This is the driven side of the fork that holds a robot's elbow. It takes the motor's torque from the elbow's axis up to a cross plate on the upper arm. The datum is that axis, in the plane of the motor's output face.
- Motor output: pilot of 7.96 mm, 2 mm high; six M2.5 threads on an 18 mm circle, two of them level with the axis.
- Cross plate: its end lies in the same plane, its middle 36 mm above the axis. It has M2.5 threads 6.5 mm either side of the centre line, and hardened 2.5 mm dowels 12.5 mm either side, standing out 4 mm.
- A cover is held by two M2 screws, 18 and 28 mm above the axis.
- Torque 10 N m at peak, reversing.
- The case above turns past, 40.5 mm over the axis. A printed nylon cover round it turns with it, and its lower edge is 40 mm over the axis.
- 400 a year, indoors.

Reversing torque would work two small screws loose, so the dowels carry it and the screws only clamp. At 25 mm apart, each dowel takes 10 / 0.025 = 400 N. In a 4 mm plate that is about 43 MPa on the hole's wall, comfortable for 6061-T6.

So the cheek is a flat 4 mm plate, 32 mm wide and round about the elbow. Bent on edge by 10 N m, its full width sees some 15 MPa. It ends 39.3 mm above the axis, 1.2 mm below the turning case and 0.7 mm below that case's cover. A printed edge can be 0.3 mm out, so an end 0.5 mm higher, with only 0.2 mm under the cover, could rub on it. The end still clears the screws' countersinks, which reach 38.8 mm.

The dowel holes are reamed to 2.52 mm, a close slide, with lead-ins on the inner face, so that the cheek can be taken off for service. The 8 mm pilot bore is reamed in the same setting, which keeps axis and dowels true to each other. Screw heads are countersunk flush under the cover, whose two M2 threads are tapped in the plate.

The model, in build123d:

```python
"""Elbow output cheek. It lies flat, its inner face on z = 0 and the elbow's axis along z through the origin; +y is up on the robot."""

import math
from types import SimpleNamespace as Sizes
from build123d import *

ARM_YAW_Z = 419
ELBOW_Z = 380
CLEAR = {1.6: 1.8, 2: 2.2, 2.5: 2.7, 3: 3.2}  # close clearance holes
SUNK_HEAD = {2: 4.48, 2.5: 5.6, 3: 6.72}
LEAD_IN = 0.3
PROUD = 1.5
END_PLAY = 0.3
CARRIER_T = 2
BOND = 0.02
IDLER = (10, 19, 5)
IDLER_PRESS, IDLER_LIP, IDLER_BOSS = 0.01, 1, 24  # of the outer ring in its seat; behind that ring; across the boss that a cheek needs for it
PARTITION = 1.5
LEAD_ANGLE = -30
ROTOR_MAGNET, OUTPUT_MAGNET = (9, 13, 1), (4, 2)  # bore, outside and thickness; outside and length
COARSE = Sizes(name="Joint", m=0.5, ring=60, shift=-0.3, thin=0.025, closes=0.014, od=34, press=0.07, pin=4, pin_hole=3.98, rod=1.5, vent=1.3, widths=(3.5, 6), pins=(6, 18))  # the legs' gear set
NARROW = Sizes(name="Arm", m=0.5, ring=60, shift=-0.3, thin=0.025, closes=0.014, od=34, press=0.07, pin=4, pin_hole=3.98, rod=1.5, vent=1.3, widths=(2.5, 4), pins=(5, 15))
FINE = Sizes(name="Neck", m=0.3, ring=65, shift=-0.3, thin=0.018, closes=0.01, od=24, press=0.05, pin=3, pin_hole=2.98, rod=1, vent=0.8, widths=(2.5, 4), pins=(5, 12))
SIX = Sizes(sun=12, planet=24, count=3, sun_shift=0.3, planet_shift=-0.3, orbit=9)  # 6 : 1
FIVE = Sizes(sun=15, planet=22, count=3, sun_shift=0.32, planet_shift=-0.06, orbit=9.375)  # 5 : 1 in the same ring
NECK_FIRST = Sizes(sun=13, planet=26, count=3, sun_shift=0.3, planet_shift=-0.3, orbit=5.85)  # 6 : 1
NECK_SECOND = Sizes(sun=15, planet=25, count=4, sun_shift=0.3, planet_shift=-0.3, orbit=6)  # 16 : 3
XT30 = Sizes(name="Joint", body=(13.6, 9, 5.2), grip=7.5)  # AMASS XT30 (2+2), right-angled
NECK_PLUG = Sizes(name="Neck", body=(8.3, 4.8, 3.5), grip=5, pitch=1.5)  # Molex Pico-SPOX
JOINT_BOARD = Sizes(name="Joint driver board", d=44, t=1, z=7, head="pan", screw=2, screw_length=5, screw_x=19, plug=XT30, mouth=20.5)
ARM_BOARD = Sizes(name="Arm driver board", d=38.5, t=1, z=7, head="pan", screw=2, screw_length=5, screw_x=16.5, plug=XT30, mouth=20.5)
NECK_BOARD = Sizes(name="Neck driver board", d=28, t=0.8, z=5.1, head="cap", screw=1.6, screw_length=4, screw_x=11.3, plug=NECK_PLUG, mouth=13.6)
LEG = Sizes(name="Leg", side=50, length=47, rear=9.5, floor=1.5, front=11, spigot=45, gears_z=24, set=COARSE, stages=(SIX, SIX), board=JOINT_BOARD,
            bell=40, stator=35, stack=7, coil=1.2, wire=1.1, wire_pitch=1.9, bell_z=10.2, hub=11, rotor_bearing=(4, 8, 3), bearing=(25, 41, 8), collar=1.2, rod=32,
            tie=2.5, tie_at=(21.5, 15), tie_length=40, screw=3, across=20, row=6, deep=7.2, yoke=7, bolts=6, circle=9, pilot=8, rated=4, peak=16, rpm=60)
ARM = Sizes(name="Arm", side=44, length=41, rear=9.5, floor=1.5, front=11, spigot=39.5, gears_z=21.5, set=NARROW, stages=(FIVE, SIX), board=ARM_BOARD,
            bell=36.5, stator=32, stack=6, coil=1, wire=0.9, wire_pitch=1.7, bell_z=10.2, hub=11, rotor_bearing=(4, 8, 3), bearing=LEG.bearing, collar=0.7, rod=26,
            tie=2, tie_at=(19, 13.5), tie_length=35, screw=2.5, across=17, row=4, deep=6.5, yoke=6, bolts=6, circle=9, pilot=8, rated=2, peak=10, rpm=75)
NECK = Sizes(name="Neck", side=32, length=34, rear=7.5, floor=1.2, front=7, spigot=29, gears_z=18, set=FINE, stages=(NECK_FIRST, NECK_SECOND), board=NECK_BOARD,
             bell=26, stator=22, stack=5, coil=0.8, wire=0.7, wire_pitch=1.45, bell_z=8.2, hub=8.5, rotor_bearing=(3, 6, 2.5), bearing=(20, 27, 4), collar=1.2, rod=24,
             tie=1.6, tie_at=(13.6, 9.2), tie_length=30, screw=2, across=12.5, row=3.5, deep=5, bolts=4, circle=7, pilot=6, rated=0.6, peak=3.7, rpm=110)
for u in (LEG, ARM, NECK):  # what follows from them
    u.half, u.face, u.room = u.side / 2, u.length + PROUD, u.spigot / 2 - 1
    u.magnet_z = u.bell_z - ROTOR_MAGNET[2]  # the faces of both encoder magnets
    u.shaft_z = u.magnet_z + OUTPUT_MAGNET[1] + 0.5
    u.stack_z = u.bell_z + 1.3 + u.coil
    u.hub_z = u.shaft_z + 1.2
    u.seat_z = u.hub_z + 1.1  # the rear rotor bearing
    u.wall_z = u.gears_z - PARTITION
    u.wire_r = u.room + 0.2 + u.wire / 2
    u.wires = [LEAD_ANGLE + math.degrees(k * u.wire_pitch / u.wire_r) for k in range(-2, 3)]  # three phases between the thermistor's two
    u.rotor_seat = round(u.rotor_bearing[1] + BOND, 2)
    u.first_z = u.gears_z + 0.4
    u.carrier_z = u.first_z + u.set.widths[0] + END_PLAY
    u.second_z = u.carrier_z + CARRIER_T + END_PLAY
    u.flange_z = u.second_z + u.set.widths[1] + END_PLAY
    u.bearing_z = u.flange_z + u.collar
    u.retainer_z = u.bearing_z + u.bearing[2]
    u.front_z = u.length - u.front
    u.along = u.length / 2 - u.row  # the side holes, from the middle of the case
    a, b = u.tie_at
    u.case, u.ties = u.name, [(a, b), (-b, a), (-a, -b), (b, -a)]
    u.output = [(u.circle * math.cos(t), u.circle * math.sin(t)) for t in ((k + 0.5) * math.tau / u.bolts for k in range(u.bolts))]
CHEEK = 4
DOWEL_PRESS = 0.02
LEG.fork, ARM.fork = (7.5, 14.5), (6.5, 12.5)  # the screws and the dowels in the end of a yoke, from its middle
ARM_CHEEK_R = 16
ELBOW_COVER_SCREWS = [(0, 408), (0, 398)]


def grid(xs, ys):
    return [(x, y) for x in xs for y in ys]


def both(v):
    return (-v, v)


def lathe(profile):
    """The solid that a closed run of (radius, z) sweeps about z."""
    return Solid.revolve(Face(Wire.make_polygon([(r, 0, z) for r, z in profile])), 360, Axis.Z)


def drill(plane, spots, d, depth, head=None):
    """Holes from a plane into the piece, ending in the drill's point. head: ("sunk", d) or ("cap", d, depth)."""
    mouth = [(d / 2, 0)] if not head else [(head[1] / 2, 0), (d / 2, (d - head[1]) / 2)] if head[0] == "sunk" else [(head[1] / 2, 0), (head[1] / 2, -head[2]), (d / 2, -head[2])]
    hole = lathe([(0, 0), *mouth, (d / 2, -depth), (0, -depth - 0.18 * d)])
    add([plane.location * Pos(*spot) * hole for spot in spots], mode=Mode.SUBTRACT)


def sunk_holes(plane, spots, d, depth):
    drill(plane, spots, CLEAR[d], depth, ("sunk", SUNK_HEAD[d]))


def top(z):
    return Plane.XY.offset(z)


def under(z):
    """A face that looks down; its x is the piece's, its y the piece's -y."""
    return Plane((0, 0, z), x_dir=(1, 0, 0), z_dir=(0, 0, -1))


def rod(d, start, end):
    way = Vector(end) - Vector(start)
    return Solid.make_cylinder(d / 2, way.length, Plane(start, z_dir=way))


def bolt_spots(u, quarter=False):
    return [(y, x) for x, y in u.output] if quarter else u.output


def output_seat(u, t, quarter=False):
    """The pilot's bore and the countersunk holes for a module's output."""
    add(lathe([(0, 0), (u.pilot / 2 + LEAD_IN, 0), (u.pilot / 2, LEAD_IN), (u.pilot / 2, t), (0, t)]), mode=Mode.SUBTRACT)
    sunk_holes(top(t), bolt_spots(u, quarter), u.screw, t)


def idler_seat(t, bearing=IDLER):
    """An N7 seat for an idler bearing, with a lip behind its outer ring. A plate that is too thin for it gets a boss."""
    r, w = (bearing[1] - IDLER_PRESS) / 2, bearing[2]
    if t < (end := w + IDLER_LIP):
        add(rod(IDLER_BOSS, (0, 0, t), (0, 0, end)))
    add(lathe([(0, 0), (r + LEAD_IN, 0), (r, LEAD_IN), (r, w), (r - IDLER_LIP, w), (r - IDLER_LIP, end + t), (0, end + t)]), mode=Mode.SUBTRACT)


def seat(u, t, idler, quarter=False):
    idler_seat(t) if idler else output_seat(u, t, quarter)


def tapped(t, spots, d):
    drill(top(t), spots, d, t)


def fork_spots(u, reach, dowels=False):
    return grid(both(u.fork[dowels]), [reach - u.yoke / 2])


def flipped(spots):
    """The same spots as seen from below."""
    return [(x, -y) for x, y in spots]


u = ARM
r = ARM_CHEEK_R
reach = ARM_YAW_Z - ELBOW_Z
idler = False
cover_spots = [(y, z - ELBOW_Z) for y, z in ELBOW_COVER_SCREWS]

with BuildPart() as cheek:
    with BuildSketch() as outline:
        Circle(r)
        Rectangle(2 * r, reach + 0.3, align=(Align.CENTER, Align.MIN))  # ends 0.7 below the printed cover that turns above it
        fillet([v for v in outline.vertices() if v.Y > 1], 2)
    extrude(amount=CHEEK)
    seat(u, CHEEK, idler, quarter=True)
    sunk_holes(top(CHEEK), fork_spots(u, reach), u.screw, CHEEK)
    drill(under(0), flipped(fork_spots(u, reach, dowels=True)), u.screw + DOWEL_PRESS, CHEEK, ("sunk", u.screw + DOWEL_PRESS + 2 * LEAD_IN))
    tapped(CHEEK, cover_spots, 2)

result = cheek.part
```
